Under a racing tricopter's top plate hangs the carrier for its battery, 72 x 35 x 23 mm, centred at y = -5 and held by a 15 x 1 mm strap at y = -2, with 1 mm foam above and ahead of it. From the flight controller's centre on the plate's underside, +y aft, M3 screws come down at (±23, -38), and at (±23, 10) through a 3 mm arm; the 36 mm square controller's underside is 4.7 mm down, its screws end 6.5 mm down on a 30.5 mm square, a power board's top lies 8 mm down on both front screws and the left (+x) rear one, whose nuts need an 8.2 mm driver from below, the lower deck is 30 mm down, with a window for the pack 39 mm wide from y = -54 to 32.5, and each front arm stops against an 8 mm round about its front screw. In a crash the pack pushes forward with 52 N; 200 are made a year.

The crash sets the front stop: 2 mm thick, 38.4 mm wide and 18 mm deep. 52 N at the pack's mid-height, 12.5 mm down, gives 650 N mm on 25.6 mm³, or 25 MPa at the stop's root; PA12 takes about 45. But the stop hangs from the edge of a 1.4 mm floor, which has only 12.5 mm³ and alone would see 52 MPa, so the side skirts must brace it. They are 1.2 mm thick and 6 mm deep, and rise to the stop's full depth over 15 mm; at the stop the pair have 130 mm³, and take the 650 N mm at 5 MPa. Across the 36 mm between them the stop sees 52 x 36 / 8 = 234 N mm on 12 mm³, or 20 MPa. A 4 mm lip holds the pack's rear.

Above, room is short. The floor is 1.4 mm, stiffened by 1.2 mm cross ribs, two of which guide the strap through a 1.7 mm high channel under the controller. Pockets 7 mm across clear the controller's nuts.

Four 8 mm bosses take heat-set inserts in 4 mm holes, and the front pair are the arms' stops. Flutes of 8.4 mm in the skirts let the nut driver in.

So many features at 200 a year suit nylon powder printing, with no mould to pay for.

The part in build123d (millimetres):

```python
"""Battery tray. It hangs from the top plate, holds the pack on all sides and carries the power board round it. z = 0 is the underside of its floor."""

from build123d import *

PLATE_T, ARM_T, GAP = 1.5, 3, 30
FOOT_H = 12
Z_BOTTOM = FOOT_H
Z_DECK = Z_BOTTOM + PLATE_T
Z_UNDER = Z_DECK + GAP
Z_ARM = Z_UNDER - ARM_T
SIDES = (1, -1)  # left, right


def both(x, y):
    return [(x, y), (-x, y)]


FRONT_HANGER, REAR_HANGER = (23, -38), (23, 10)
FC_PITCH = 30.5  # standard flight controller pattern, M3
FC_HOLES = both(FC_PITCH / 2, -FC_PITCH / 2) + both(FC_PITCH / 2, FC_PITCH / 2)
HANGERS = both(*FRONT_HANGER) + both(*REAR_HANGER)
HANGER_D = 8
HANG = 8
INSERT_D = 4
FC_T = 1.2
FC_DROP = 3.5
Z_FC = Z_UNDER - FC_DROP - FC_T
BATTERY, BATTERY_Y, PAD_T = (35, 72, 23), -5, 1  # a four-cell pack, 31 thick, stands out through the window
BATTERY_FRONT, BATTERY_REAR = BATTERY_Y - BATTERY[1] / 2, BATTERY_Y + BATTERY[1] / 2
STRAP_W = 15
STRAP_Y = -2
STRAP_CHANNEL = 1.7
TRAY_T, TRAY_RIB, TRAY_PLAY, NUT_POCKET, POCKET_FLOOR = 1.4, 1.2, 0.5, 7, 0.85
SKIRT_T, SKIRT_H, GUSSET_L, STOP_T, STOP_H, TRAY_LIP_T, TRAY_LIP_H = 1.2, 6, 15, 2, 18, 1.5, 4
TRAY_X = BATTERY[0] / 2 + TRAY_PLAY + SKIRT_T
TRAY_FRONT, TRAY_REAR = BATTERY_FRONT - PAD_T - STOP_T, BATTERY_REAR + TRAY_PLAY + TRAY_LIP_T
Z_TRAY = Z_FC - STRAP_CHANNEL - TRAY_T
PDB_T = 1.6
Z_PDB = Z_UNDER - HANG - PDB_T
PDB_HANGERS, DRIVER_ROOM = HANGERS[:3], 8.4  # room for a 5.5 nut driver at the board's lock nuts
UP, DOWN = (Align.CENTER, Align.CENTER, Align.MIN), (Align.CENTER, Align.CENTER, Align.MAX)


def outline(corners):
    """A closed sketch through corners (x, y, radius)."""
    with BuildSketch() as s:
        Polygon(*[c[:2] for c in corners], align=None)
        if s.faces()[0].normal_at().Z < 0:
            Polygon(*[c[:2] for c in reversed(corners)], align=None, mode=Mode.REPLACE)
        for x, y, r in corners:
            if r:
                fillet(s.vertices().sort_by_distance((x, y, 0))[0], r)
    return s.sketch


length, middle = TRAY_REAR - TRAY_FRONT, (TRAY_FRONT + TRAY_REAR) / 2
seat = Z_PDB + PDB_T - Z_TRAY
with BuildPart() as p:
    with Locations((0, middle, 0)):
        Box(2 * TRAY_X, length, TRAY_T, align=UP)
    with BuildSketch():  # cross ribs; the strap runs between the rear two
        with Locations((0, FRONT_HANGER[1]), (0, REAR_HANGER[1])):
            Rectangle(2 * FRONT_HANGER[0], HANGER_D)
        with Locations((0, STRAP_Y - STRAP_W / 2 - TRAY_PLAY)):
            Rectangle(2 * TRAY_X, SKIRT_T, align=(Align.CENTER, Align.MAX))
    extrude(amount=TRAY_T + TRAY_RIB)
    with BuildSketch(Plane.XY.offset(POCKET_FLOOR)):  # room for the flight controller's nuts
        with Locations(*FC_HOLES):
            Circle(NUT_POCKET / 2)
        with GridLocations(FC_PITCH + NUT_POCKET, FC_PITCH, 2, 2):
            Rectangle(NUT_POCKET, NUT_POCKET)
    extrude(amount=TRAY_T + TRAY_RIB, mode=Mode.SUBTRACT)
    skirt = outline([(TRAY_FRONT, 0, 0), (TRAY_FRONT, -STOP_H, 0), (BATTERY_FRONT, -STOP_H, 0), (BATTERY_FRONT + GUSSET_L, -SKIRT_H, 6), (TRAY_REAR, -SKIRT_H, 1.5), (TRAY_REAR, 0, 0)])
    for side in SIDES:
        extrude(Plane.YZ.offset(side * (TRAY_X - SKIRT_T / 2)) * skirt, SKIRT_T / 2, both=True)
    with Locations((0, TRAY_FRONT + STOP_T / 2, 0)):
        Box(2 * TRAY_X, STOP_T, STOP_H, align=DOWN)  # stops the pack in a nose-in crash
    with Locations((0, TRAY_REAR - TRAY_LIP_T / 2, 0)):
        Box(2 * TRAY_X, TRAY_LIP_T, TRAY_LIP_H, align=DOWN)
    for hanger, top in ((FRONT_HANGER, Z_UNDER), (REAR_HANGER, Z_ARM)):
        with Locations(*[(x, y, seat) for x, y in both(*hanger)]):
            Cylinder(HANGER_D / 2, top - Z_TRAY - seat, align=UP)
    with Locations(*HANGERS):
        Hole(INSERT_D / 2)
    with Locations(*[(x, y, seat) for x, y in PDB_HANGERS]):
        Cylinder(DRIVER_ROOM / 2, STOP_H, align=DOWN, mode=Mode.SUBTRACT)  # flutes in the skirts for the nut driver

result = p.part
```
